Please design the side wall of a stacker's support leg. Two such walls, 90 mm apart, form each leg. Datum: fork face (x, negative towards the fork tips) and floor (z).

Between the pair lie two plates, 90 × 12 mm, at z 18 to 30 and 64 to 76, from x −585 to 200. The leg butts against the chassis wall at x 200 and is held from x 80 back. The mast stands on the leg at z 76: its outer channel is welded onto the outer wall at x 86 to 200, and its inner one comes down on the inner wall at x 64 to 178. The top edge must therefore lie at z 76 from x 64 back. A wheel rocker swings on a pin at (−685, 39), in a bush of 23 mm outside diameter and 15 mm length. Its two 78 mm wheels stand 53 mm either side of the pin.

The fork comes down over the leg. Its underside must come to rest at z 84, beside the wheels and again at x −10 to 48. Nothing may reach beyond x −800 or below z 15.

Each wall takes 3.9 kN upwards at the pin. Concrete floor, indoors; 1,600 a year.

At the root, 3.9 kN × 765 mm gives 3.0 kN m. A 15 × 58 mm wall with its half of the two plates has 0.83 million mm⁴, so the stress is about 105 MPa. S355 carries that with room for bumps. Ahead of the plates the wall works alone, but the lever there is only 100 mm.

The profile is laser-cut from 15 mm plate, which also gives the bush its full length. The top edge rises from z 76 to 84 in two places, beside the wheels and under the heel. The fork therefore lands on steel, 6 mm above the treads. Ramps 12 mm long lead up to these rests, and the nose is bevelled above and below.

The bush's seat is reamed in line with its partner after welding. Edges are brushed to a 0.3 mm break.

The part in build123d (millimetres):

```python
"""Leg cheek. Its nose runs up into the rest beside the wheels; a second rest stands under the fork's heel."""

from build123d import *

EDGE_BREAK = 0.3  # on the cut edges that a hand or a tied cable meets: large pieces are brushed at the bench, small ones are tumbled and drawn square
FORK_LOW = 90
WALL_X = 200
LEG_TIP = -785
LEG_Z0 = 18
LEG_Z1 = 76
CHEEK_T = 15
LEG_PLATE_END = -585
WHEEL_REST, HEEL_REST, REST_RAMP = (LEG_TIP + 40, LEG_PLATE_END), (-10, 48), 12  # humps on the cheeks carry the lowered forks 6 mm over the wheels
LOAD_WHEEL_D = 78
ROCKER_X = -685
BUSH_D = 23
FORK_T = 6
DOWN = (Align.CENTER, Align.CENTER, Align.MAX)
Y = Vector(0, 1, 0)


def facing(at, way):
    """The place at a point whose z axis points one way."""
    return Plane(origin=at, z_dir=way).location


def holes(d, depth, *places):
    """Holes from each place down its z axis."""
    with Locations(*places):
        Cylinder(d / 2, depth, align=DOWN, mode=Mode.SUBTRACT)


def break_edges(sheet, size):
    """Chamfers outline and openings on both faces of a flat or bent sheet, but not its round holes; 0 leaves it as cut."""
    if size:
        faces, rim = sheet.faces().sort_by(SortBy.AREA), []
        skin = list(faces[-2:])
        for face in skin:
            for edge in face.edges():
                other = next(f for f in faces if f != face and edge in f.edges())
                if face.normal_at(edge @ 0.5).get_angle(other.normal_at(edge @ 0.5)) > 1:
                    rim.append(edge)
                elif other not in skin:
                    skin.append(other)
        chamfer([edge for edge in rim if not edge.is_closed], size)


def outline(points, radius=0, rounded=None):
    """A polygon, with all corners or the numbered ones rounded."""
    with BuildSketch() as sketch:
        turning = sum(a[0] * b[1] - a[1] * b[0] for a, b in zip(points, [*points[1:], points[0]]))
        Polygon(*(points if turning > 0 else points[::-1]), align=None)
        if radius:
            fillet([sketch.vertices().sort_by_distance((*points[k], 0))[0] for k in rounded or range(len(points))], radius)
    return sketch.sketch


edge = EDGE_BREAK

rest = FORK_LOW - FORK_T
nose = [(WHEEL_REST[0], rest), (LEG_TIP, LEG_Z1 - 25), (LEG_TIP, LEG_Z0 + 10), (LEG_TIP + 20, LEG_Z0)]
heel = [(HEEL_REST[1] + REST_RAMP, LEG_Z1), (HEEL_REST[1], rest), (HEEL_REST[0], rest), (HEEL_REST[0] - REST_RAMP, LEG_Z1)]
top = [(WALL_X, LEG_Z1), *heel, (WHEEL_REST[1] + REST_RAMP, LEG_Z1), (WHEEL_REST[1], rest)]
with BuildPart() as cheek:
    extrude(Plane.XZ * outline([*nose, (WALL_X, LEG_Z0), *top], 10, (0, 1, 2, 3, *range(6, 12))), CHEEK_T / 2, both=True)
    holes(BUSH_D, CHEEK_T, facing((ROCKER_X, CHEEK_T / 2, LOAD_WHEEL_D / 2), Y))
    break_edges(cheek, edge)

result = cheek.part
```
